A warehouse robot has a soft bumper with a ribbon switch round each end, bonded to a 3 mm plastic cover. The cover would give way before the switch closes, so it needs a firm backing.

The cover's lower edge, 27 mm above the floor, runs 354 mm from the midline along the sides, turns corners of 120 mm radius and closes in an arc of 700 mm radius, 491 mm from the robot's middle. From there the wall leans inward by 3°. The steel base plate's top is 30 mm above the floor, and its edge lies 4.5 mm inside that outline. The ribbon sits between 30.5 and 40.5 mm above the floor. It runs round the end from 123 mm off the robot's middle on one side to 123 mm on the other. Its lead comes through a 6 mm hole in the side, 140 mm from the middle.

The wheels slip at about 1.1 kN, so that's the hardest steady push. One per end, 1,000 a year.

The backing only has to be close behind the cover and fixed to something stiff, so I use a mild steel flat bar, 4 x 10 mm, bent to the cover's outline and welded along the base plate.

Its outer face follows the base's edge, 4.5 mm inside the cover's outline. With the 3 mm skin and its lean, that leaves a gap of 1.3 mm at the bottom and 0.8 mm at the top. The cover drops on freely, yet touches the rail almost at once when pushed. The bar stands from 30 to 40 mm above the floor, right behind the ribbon.

Each end starts 123 mm from the robot's middle, as the ribbon does. A bar that started at 155 mm would keep clear of the lead's hole, but would leave the last 32 mm of ribbon on each side without backing, and a knock there might not close the switch. So the bar has a notch 10 mm wide and 8 mm deep in its top edge at 140 mm on each side, which the cover's skin bridges. The lead drops into one of them: both covers have theirs on the robot's right, which is one end of the front bar and the other end of the rear bar.

The weld runs along the bar's inner side from notch to notch. Beyond them there's no room for it, since the safety controller's foot lies 0.9 mm inside the front bar's right end. The last 12 mm at each end are bevelled 3 mm at the lower outer edge instead, welded there to the base plate and ground flush, so that the cover still drops on. The model leaves out this bevel, which is ground on before welding. The bends copy the cover: 115.5 mm outside radius at the corners and 695.5 mm across the end. The cover meets the bar's top edge first, 10 mm above the plate, so 1.1 kN tips the bar with 11 N m. If only 50 mm of its length takes that, the 4 mm bar sees 83 MPa and a weld of 3 mm throat along its inner side 147 MPa. At either end the notch leaves 40 mm of those 50, and the bar sees 103 MPa and its welds 183 MPa. The steel yields at 235 MPa, so the section needs no more depth.

CAD program (CadQuery, mm):

```python
"""Bumper rail. z = 0 is the base plate's top, 30 mm above the floor; x = 0 is the robot's middle, and the rail rounds the end at +x."""

import math
import cadquery as cq

HALF_W, HALF_L = 354, 491  # shell at its lower edge
END_R, CORNER_R = 700, 120
BASE_INSET = 4.5
RAIL_X, RAIL_T, RAIL_H = 123, 4, 10  # it starts where the ribbon switch does
NOTCH_X, NOTCH_W, NOTCH_DEPTH = 140, 10, 8  # for the ribbon's lead; the inner weld runs from notch to notch


def cos(degrees):
    return math.cos(math.radians(degrees))


def sin(degrees):
    return math.sin(math.radians(degrees))


def corner():
    """Centre of the plan's corner arc, and the angle at which the end arc takes over."""
    y = HALF_W - CORNER_R
    angle = math.degrees(math.asin(y / (END_R - CORNER_R)))
    return HALF_L - END_R + (END_R - CORNER_R) * cos(angle), y, angle


def plan(inset, start=-60):
    """Half of the body seen from above, inset from the skirt."""
    x, y, angle = corner()
    half, r = HALF_W - inset, CORNER_R - inset
    tx, ty = x + r * cos(angle), y + r * sin(angle)
    middle = (90 + angle) / 2
    mx, my = x + r * cos(middle), y + r * sin(middle)
    return (
        cq.Workplane("XY")
        .moveTo(x, half)
        .lineTo(start, half)
        .lineTo(start, -half)
        .lineTo(x, -half)
        .threePointArc((mx, -my), (tx, -ty))
        .threePointArc((HALF_L - inset, 0), (tx, ty))
        .threePointArc((mx, my), (x, half))
        .close()
    )


rail = (
    plan(BASE_INSET, RAIL_X)
    .extrude(RAIL_H)
    .cut(plan(BASE_INSET + RAIL_T).extrude(RAIL_H))
)

notches = cq.Workplane("XY", origin=(NOTCH_X, 0, RAIL_H)).box(NOTCH_W, 2 * HALF_W, 2 * NOTCH_DEPTH)  # on both sides

result = rail.cut(notches)
```
